On our screw fastening robot an air cylinder pushes the screwdriver down through a spring. The 6.00 mm stainless push rod slides through a lug on the screwdriver's carriage, and this part guides it there.

All heights are from the lug's underside. The lug is aluminium, 9 mm thick, with a 9.00 mm hole. A nut on the rod, 10 mm across flats, lifts the carriage by coming up against this part at 30 mm below. The rod's thread for this nut ends 2 mm higher, at 28 mm below. A stop sleeve, 8 mm outside and 6.4 mm inside, stands on it at 8.5 mm above.

The nut pushes up with 86 N and the sleeve, at worst, down with 100 N. The rod slides up to 20 mm through it at every screw and must not tip or jam. We build 200 machines a year and would rather not oil it.

Brass C360 turns and reams cleanly in one chucking, which keeps bore and seat concentric. It gets 5 µm of nickel; how long it runs dry on the rod is to be tested.

The two contact heights set the length: 30 + 8.5 = 38.5 mm. All of it guides the rod once the rod has slid 2 mm; at rest the end of the nut's thread lies in the lowest 2 mm, which leaves 36.5 mm. With a 6.1 mm bore, the rod can then tip by 0.1 / 36.5, about 0.16 degrees. The lug's 9 mm alone would allow four times that.

The upper 8.5 mm is 9.035 mm across and is pressed into the 9.00 hole. The fit has to resist the sleeve's 100 N, which pushes the bush out downward. Pressing closes the bore slightly, and the 0.1 mm of play allows for it.

Below the lug the body is 11 mm across. Its shoulder takes the nut's 86 N straight into the lug. The top ends 0.5 mm below the lug's upper face, and the sleeve stands on it there. The outer edges at both ends have 0.4 mm chamfers.

The part in CadQuery (millimetres):

```python
"""Guide bush, upright: z = 0 is its lower end, so the lug's underside is at z = 30.

LUG_Z, BUSH_Z and BUSH_TOP are heights from another datum on the machine; only their differences count here.
"""

import cadquery as cq

LEAD_IN = 0.4
BUSH_PRESS = 0.035
LUG_Z = (147, 156)
BUSH_D, BUSH_BORE, BUSH_SEAT, BUSH_Z, BUSH_TOP = 11, 6.1, 9, 117, LUG_Z[1] - 0.5

length = BUSH_TOP - BUSH_Z
bush = (
    cq.Workplane("XY")
    .circle(BUSH_D / 2)
    .extrude(LUG_Z[0] - BUSH_Z)
    .union(cq.Workplane("XY").circle((BUSH_SEAT + BUSH_PRESS) / 2).extrude(length))
    .faces("<Z or >Z")
    .edges()
    .chamfer(LEAD_IN)
    .cut(cq.Workplane("XY").circle(BUSH_BORE / 2).extrude(length))
)

result = bush
```
